In a piston pipette, the stem carries the thumb's push from the button to the piston rod. Heights count from its lower end, with the plunger released.

- The button's shoulder sits at 57.4 mm. Its plug below is Ø8.1 mm and 6 mm long, with a ring bead 0.2 mm high, 3.4 to 4.1 mm under the shoulder.
- The steel rod comes from below: Ø2.5 mm up to a conical shoulder at 4.1 mm, then M2 × 0.4 from 5.0 to 10.1 mm. It must never work loose, and most glues don't survive.
- The stem slides in a nut of glass-filled PPS, Ø10.5 mm at its narrowest, and through a collar's hole of Ø10.6 mm.
- After 15.92 mm its lower end meets a flat, sprung seat with a Ø2.9 mm hole, which ends the dose. It then pushes that seat 4 mm further, onto a fixed stop.
- The thumb may press with 50 N.
- Autoclaving at 121 °C; 20,000 a year.

Two things matter here: a smooth slide, and a rod that stays put without glue. PVDF runs well on filled PPS and survives 121 °C.

- **Outside:** Ø10.2 mm leaves 0.15 mm a side in the nut. Side slides in the mould form this surface, so it needs no draft. The gate lies in a waist of Ø9.5 mm, where its mark can't rub, and is drilled away.
- **Rod's hole:** below the M2 thread, 3.6 mm of the hole is reamed to Ø2.44 mm. It grips the Ø2.5 mm rod by 0.06 mm and so locks the thread. A moulded hole scatters by more than that, so reaming and tapping follow moulding.
- **Lower end:** a pocket 8 mm deep separates the rod's boss from the outer wall. The wall stays about 1.2 mm thick, and the boss 1.2 mm round the reamed hole and 1.7 mm round the thread, instead of forming one thick lump that sinks.
- **Upper end:** a groove takes the button's bead. This is the thinnest section, 27 mm², and 50 N gives 50 / 27 = 1.9 MPa.

CAD program (OpenSCAD, mm):

```openscad
// Stem. Its lower end meets the blow-out seat at the first stop. The rod's thread holds it, and the tight hole below that locks the thread.

$fn = 96;
eps = 0.01;

DRAFT = 0.009;  // half a degree, on cores and walls
SNUG = 0.05;  // a side, where one piece centres another
VOLUME = 200;
PISTON_R = 2;
STROKE = round(100 * VOLUME / (PI * pow(PISTON_R, 2))) / 100;
BUTTON_Z = 241.3;
STEM_R = 5.1;
STEM_BORE_R = 4;
SPIGOT_BEAD = 0.2;
// the rod's boss in the stem; the gate lies in a waist
BOSS_R = 2.4;
WEB_H = 8;
WEB_T = 2.5;
WAIST_R = 4.75;
// a drill's point takes that gate away
SPOT_R = 1;
SPOT_Z = WEB_H + 1.4;
SPOT_POINT = 118;
SPOT_DEPTH = SPOT_R / tan(SPOT_POINT / 2);
ROD_R = 1.25;
ROD_Z = 141;
ROD_L = 47;
SCREW_R = 1;
SCREW_PITCH = 0.4;
ROD_STEP = 0.5;
RUN_OUT = ROD_L + ROD_STEP + SCREW_PITCH;  // where that thread ends; the stem is counterbored up to there
// the stem's hole that locks that thread, reamed H7 and as moulded
TIGHT_R = 1.22;
CORED_R = 1.15;
NUT_Z = 168;
STEM_Z = NUT_Z + STROKE;

function unit(v) = v / norm(v);

// Points of the arc of radius r that rounds corner p between its neighbours.
function arc(before, p, after, r, steps = 12) =
    let (
        a = unit(before - p),
        b = unit(after - p),
        half = acos(a * b) / 2,
        inward = unit(a + b),
        centre = p + inward * r / sin(half),
        middle = atan2(-inward[1], -inward[0]),
        sweep = (90 - half) * sign(cross(-a, b))
    )
    [for (i = [0:steps])
        let (t = middle + sweep * (2 * i / steps - 1))
        centre + r * [cos(t), sin(t)]];

// A closed outline through corners [u, v] or, rounded, [u, v, radius].
module outline(corners) {
    n = len(corners);
    flat = [for (c = corners) [c[0], c[1]]];
    polygon([for (i = [0:n - 1])
        each len(corners[i]) == 3
            ? arc(flat[(i + n - 1) % n], flat[i], flat[(i + 1) % n], corners[i][2])
            : [flat[i]]]);
}

// Corners of the button's spigot with its ring bead, or of its seat in the stem.
function beaded(r, top) =
    [for (s = [[0, 0], [3, 0], [3.4, SPIGOT_BEAD], [4.1, SPIGOT_BEAD], [5, 0]])
        [r - DRAFT * s[0] + s[1], top - s[0]]];

moulded = false;

length = BUTTON_Z - STEM_Z;
step = ROD_Z + ROD_L - STEM_Z;
web_top = WEB_H + WEB_T;
tight = moulded ? CORED_R : TIGHT_R;
waist = [
    [STEM_R, WEB_H - 0.5],
    [WAIST_R, WEB_H + 0.3],
    [WAIST_R, web_top],
    [STEM_R, web_top + 0.8]
];
thread = ROD_Z + RUN_OUT - STEM_Z;
clear = SCREW_R + SNUG;
tapped_r = moulded ? SCREW_R - SCREW_PITCH / 2 : SCREW_R;
boss = [
    [tapped_r, web_top],
    [tapped_r, thread],
    [clear, thread],
    [clear, step + ROD_R - clear],
    [tight, step + ROD_R - tight],
    [tight, 0.5],
    [ROD_R + 0.2, 0],
    [BOSS_R, 0],
    [BOSS_R + 0.1, WEB_H, 0.5],
    [STEM_BORE_R - 0.2, WEB_H, 0.5],
    [STEM_BORE_R - 0.1, 0]
];

module stem() {
    difference() {
        rotate_extrude()
            outline([
                [STEM_R, 0, 0.3],
                each waist,
                [STEM_R, length, 0.2],
                each beaded(STEM_BORE_R, length),
                [STEM_BORE_R - DRAFT * (length - web_top), web_top, 1],
                each boss
            ]);
        if (!moulded)
            translate([0, WAIST_R + eps, SPOT_Z])  // where the gate was
                rotate([90, 0, 0])
                    cylinder(h = SPOT_DEPTH + eps, r1 = SPOT_R * (1 + eps / SPOT_DEPTH), r2 = 0);
    }
}

stem();
```
